We need 10,000 clear lids a year for a wafer shipper. Heights are from the bench, radii from the ring centre.

The base has a flange at z = 12 and a 290 mm square deck, corners R30, whose wall leans in 3 degrees to z = 18.5. Round R2 grooves, 0.8 mm deep, lie in its corners at z = 15. Wells 24 mm wide break the deck on the diagonals, from radius 78 to 151. The lid folds about y = 153.5, z = 12, over 270 mm, and must lie steady on the bench at 180 degrees.

Dies reach z = 14.5 within radius 55; a 10 N finger must not bring the lid onto them. Hold the ring set down by the tape on its inner ring: z = 14, radius 112.5 to 116.5. Another shipper's four feet, flat over a 14 mm width from radius 83 to 146 on the diagonals, bring 8.6 N. A 38 mm label needs a flat place. Gloved hands open it with under 20 N a lifting point.

Clear 0.5 mm PET, thermoformed with the base as one sheet, gives the view and a hinge without extra pieces.

The window's inner face is at z = 23, 8.5 mm above the dies. I estimate that 10 N bows it 6.4 mm, which needs a test. A 4.8 mm deep circular rib and four spokes stiffen the panel round it. Buttons at the spokes' ends reach z = 13.5, so they spring 0.5 mm onto the taped ring.

Four curved bosses bridge the wells and land on the deck, under the next shipper's feet. Four bars rise to z = 24; folded about z = 12, they come down to bench level and carry the open lid.

The skirt has 0.2 mm of play. Corner beads catch by about 0.5 mm and sit 0.4 mm above the grooves' middle, which pulls the flanges together. Two 40 mm tabs at the front lift it. The label goes on the flat window.

The part in FreeCAD (millimetres):

```python
"""Lid."""

import math
import FreeCAD as App
import Part
from FreeCAD import Vector

RING_H = 6
SHEET, PLAY = 0.5, 0.2
FLANGE_Z = 12  # the flanges meet at half the height, so the open lid lies on the bench
WALL_DRAFT, DRAFT, STEP_DRAFT, BLEND = 3, 7, 20, 1
DECK_W, DECK_R = 290, 30
FLANGE_W, FLANGE_R, BACK_R, GRIP = 300, 5, 26, 11
SNAP_Z, SNAP_ARC, SNAP_R, SNAP_DEPTH = 15, 20, 2, 0.8  # catches by 0.5, and opens with about 10 N at a tab
SNAP_PRESS = 0.4  # the beads stand this far above their grooves, and draw the flanges together
HINGE_L, HINGE_AT, HINGE_W = 270, 150, 5
HINGE_H, HINGE_R = 4, 2  # of the lid's bead; the base's reaches the bench, so the open shell can't tip back
DECK_Z = 18.5
SEAT_Z = 8
PANEL_Z, BORDER_Z, BORDER_EDGE = 20.3, 22, 2.5
WINDOW_Z = 23
PANEL_W, PANEL_R = 264, 9
LUG_H, LUG_AT = 1, 120
BAR_L, BAR_W, BAR_AT = 100, 8, 137.5
BOSS_AT, BOSS_W, BOSS_ARC = 129.5, 11, 28
RIB_D, RIB_W, SPOKE_REACH = 156, 9, 118.5
RIB_DEPTH = 4.8
BUTTON_D = 4.5
BUTTON_PRESS = 0.5  # the taped inner ring springs the buttons up so far
TAB_W, TAB_AT = 40, 91
EDGE = FLANGE_W / 2
FOLD_Y = HINGE_AT + HINGE_W / 2 + BLEND
Z_AXIS = Vector(0, 0, 1)


def lean(height, angle):
    return height * math.tan(math.radians(angle))


def turned(circles, angle):
    """Circles or corners (x, y, radius), turned about the origin."""
    c, s = math.cos(math.radians(angle)), math.sin(math.radians(angle))
    return [(x * c - y * s, x * s + y * c, r) for x, y, r in circles]


def rounded(corners):
    """The circles that round off the corners (x, y, radius) of a counterclockwise polygon."""
    circles = []
    for i, (x, y, r) in enumerate(corners):
        here = Vector(x, y, 0)
        before, after = corners[i - 1], corners[(i + 1) % len(corners)]
        u = (Vector(before[0], before[1], 0) - here).normalize()
        v = (Vector(after[0], after[1], 0) - here).normalize()
        side = v.cross(u).z
        centre = here + (u + v) * (r / abs(side))
        circles.append((centre.x, centre.y, math.copysign(r, side)))
    return circles


def belt(circles, z=0, grow=0):
    """The outline that runs tightly round circles (x, y, radius) in turn, moved out by grow.

    A negative radius bends it inwards, and a radius of 0 is a sharp corner.
    """
    if len(circles) == 1:
        x, y, r = circles[0]
        return Part.Wire([Part.makeCircle(r + grow, Vector(x, y, z))])

    def at(circle, angle):
        x, y, r = circle
        return Vector(x + (r + grow) * math.cos(angle), y + (r + grow) * math.sin(angle), z)

    following = circles[1:] + circles[:1]
    normals = []
    for (x1, y1, r1), (x2, y2, r2) in zip(circles, following):
        slope = round((r1 - r2) / math.hypot(x2 - x1, y2 - y1), 12)
        normals.append(math.atan2(y2 - y1, x2 - x1) - math.acos(slope))
    edges = []
    for i, circle in enumerate(circles):
        a, b = normals[i - 1], normals[i]
        r = circle[2] + grow
        if r:
            turn = (b - a) % (2 * math.pi) if r > 0 else -((a - b) % (2 * math.pi))
            edges.append(Part.Arc(at(circle, a), at(circle, a + turn / 2), at(circle, b)).toShape())
        start, end = at(circle, b), at(following[i], b)
        if start.distanceToPoint(end) > 1e-5:
            edges.append(Part.LineSegment(start, end).toShape())
    return Part.Wire(edges)


def edges_along(form, wires, z):
    return [e for e in form.Edges
            if any(all(abs(v.Z - z) < 0.01 and w.distToShape(v)[0] < 0.01 for v in e.Vertexes) for w in wires)]


def flange_outline():
    """The lid's trim line as far as the fold, with two pull tabs at the front."""
    front, back = -EDGE, HINGE_AT - HINGE_W / 2
    corners = [(-EDGE, front, FLANGE_R)]
    for x in (-TAB_AT, TAB_AT):
        corners += [(x - TAB_W / 2, front, FLANGE_R), (x - TAB_W / 2 + GRIP, front - GRIP, FLANGE_R),
                    (x + TAB_W / 2 - GRIP, front - GRIP, FLANGE_R), (x + TAB_W / 2, front, FLANGE_R)]
    corners += [(EDGE, front, FLANGE_R), (EDGE, back, BACK_R), (-EDGE, back, BACK_R)]
    circles = rounded(corners)
    # round notches keep the hinge's ends from tearing
    x = HINGE_L / 2 + FLANGE_R
    y = back - BACK_R + math.sqrt((BACK_R + FLANGE_R) ** 2 - (x - EDGE + BACK_R) ** 2)
    circles[-1:-1] = [(x, y, -FLANGE_R), (HINGE_L / 2, FOLD_Y, 0), (-HINGE_L / 2, FOLD_Y, 0), (-x, y, -FLANGE_R)]
    return Part.Face(belt(circles))


def snap_beads(skin):
    """Four round beads, pressed into the wall at its corners, where it is stiff."""
    r = DECK_R - lean(SNAP_Z - FLANGE_Z, WALL_DRAFT) - SNAP_DEPTH + SNAP_R
    circle = Part.makeCircle(SNAP_R - skin, Vector(r, 0, 0), Vector(0, 1, 0))
    bead = Part.Face(Part.Wire([circle])).revolve(Vector(), Z_AXIS, SNAP_ARC)
    for turn, side in ((0, 180), (SNAP_ARC, 0)):
        end = Part.makeSphere(SNAP_R - skin, Vector(), Z_AXIS, -90, 90, 180)
        end.rotate(Vector(), Z_AXIS, side)
        end.translate(Vector(r, 0, 0))
        end.rotate(Vector(), Z_AXIS, turn)
        bead = bead.fuse(end)
    bead.rotate(Vector(), Z_AXIS, 45 - SNAP_ARC / 2)
    bead.translate(Vector(DECK_W / 2 - DECK_R, DECK_W / 2 - DECK_R, SNAP_Z + SNAP_PRESS))
    return [bead.rotated(Vector(), Z_AXIS, turn) for turn in range(0, 360, 90)]


def emboss(form, outlines, foot, top, skin, draft=STEP_DRAFT, edge=BLEND):
    """Raises or sinks outlines from one level of a form to another, drafted and blended."""
    grow = skin if top > foot else -skin
    start = grow * lean(1, 45 - draft / 2)
    end = start - lean(abs(top - foot), draft)
    roots = [belt(outline, foot + skin, start) for outline in outlines]
    tips = [belt(outline, top + skin, end) for outline in outlines]
    steps = [Part.makeLoft([root, tip], True, True) for root, tip in zip(roots, tips)]
    form = (form.fuse(steps) if top > foot else form.cut(steps)).Solids[0]
    form = form.makeFillet(edge + grow, edges_along(form, tips, top + skin))
    return form.makeFillet(BLEND - grow, edges_along(form, roots, foot + skin))


def hinge_bead(skin):
    """The flange with its bead of the hinge. Open, a round crest lies between the two beads; shut, they are one loop."""
    half, height = HINGE_W / 2 + skin, HINGE_H + skin
    crest = half - lean(height, DRAFT)
    section = rounded([
        (-FLANGE_W, -BORDER_Z, 0), (FLANGE_W, -BORDER_Z, 0), (FLANGE_W, 0, 0),
        (HINGE_AT + half, 0, 0),
        (HINGE_AT + crest, height, HINGE_R + skin),
        (HINGE_AT - crest, height, HINGE_R + skin),
        (HINGE_AT - half + lean(skin, DRAFT), skin, BLEND - skin),
        (-FLANGE_W, skin, 0),
    ])
    part = Part.Face(belt(section)).extrude(Vector(0, 0, 2 * FLANGE_W))
    # the section's x and y become y and z
    part.Placement = App.Placement(Vector(-FLANGE_W, 0, FLANGE_Z), App.Rotation(Vector(1, 1, 1), 120))
    return part


def lid_form(skin):
    """All that lies under the lid's inner face, moved out by skin."""
    quarters = (0, 90, 180, 270)

    at = DECK_W / 2 - DECK_R
    skirt = [c for turn in quarters for c in turned([(at, at, DECK_R + PLAY)], turn)]

    # the panel's corners are stepped in
    outer, inner = PANEL_W / 2, PANEL_W / 2 - LUG_H
    lug = LUG_AT - lean(LUG_H, 90 - STEP_DRAFT)
    side = [(inner, -LUG_AT, BORDER_EDGE), (outer, -lug, BORDER_EDGE), (outer, lug, BORDER_EDGE),
            (inner, LUG_AT, BORDER_EDGE), (inner, inner, PANEL_R)]
    panel = rounded([c for turn in quarters for c in turned(side, turn)])

    reach = (BAR_L - BAR_W) / 2
    bar = [(BAR_AT, -reach, BAR_W / 2), (BAR_AT, reach, BAR_W / 2)]
    bars = [turned(bar, turn) for turn in quarters]

    # the bosses sit on the deck when the lid is shut
    boss_end = [(BOSS_AT, 0, BOSS_W / 2)]
    boss = ([(0, 0, BOSS_AT + BOSS_W / 2)] + turned(boss_end, 45 + BOSS_ARC / 2)
            + [(0, 0, -(BOSS_AT - BOSS_W / 2))] + turned(boss_end, 45 - BOSS_ARC / 2))
    bosses = [turned(boss, turn) for turn in quarters]

    rib_r, blend = (RIB_D + RIB_W) / 2, RIB_W / 4
    across = RIB_W / 2 + blend
    along = math.sqrt((rib_r + blend) ** 2 - across ** 2)
    spoke = [(along, -across, -blend), (SPOKE_REACH - RIB_W / 2, 0, RIB_W / 2), (along, across, -blend),
             (0, 0, rib_r)]
    rib = [c for turn in quarters for c in turned(spoke, 45 + turn)]

    window = [(0, 0, (RIB_D - RIB_W) / 2)]
    buttons = [turned([(SPOKE_REACH - RIB_W / 2, 0, BUTTON_D / 2)], 45 + turn) for turn in quarters]

    rib_z = PANEL_Z - RIB_DEPTH
    form = emboss(hinge_bead(skin), [skirt], FLANGE_Z, BORDER_Z, skin, WALL_DRAFT, BORDER_EDGE)
    form = emboss(form, [panel], BORDER_Z, PANEL_Z, skin)
    form = emboss(form, bars, BORDER_Z, 2 * FLANGE_Z - SHEET, skin)
    form = emboss(form, bosses, PANEL_Z, DECK_Z, skin)
    form = emboss(form, [rib], PANEL_Z, rib_z, skin, DRAFT)
    form = emboss(form, [window], rib_z, WINDOW_Z, skin, DRAFT, 2 * BLEND)
    form = emboss(form, buttons, rib_z, SEAT_Z + RING_H - BUTTON_PRESS, skin)
    return form.cut(snap_beads(PLAY + skin))


over = lid_form(SHEET)
under = lid_form(0)
outline = flange_outline()

result = outline.extrude(Vector(0, 0, 2 * BORDER_Z)).common(over).cut(under)
Part.show(result)
```
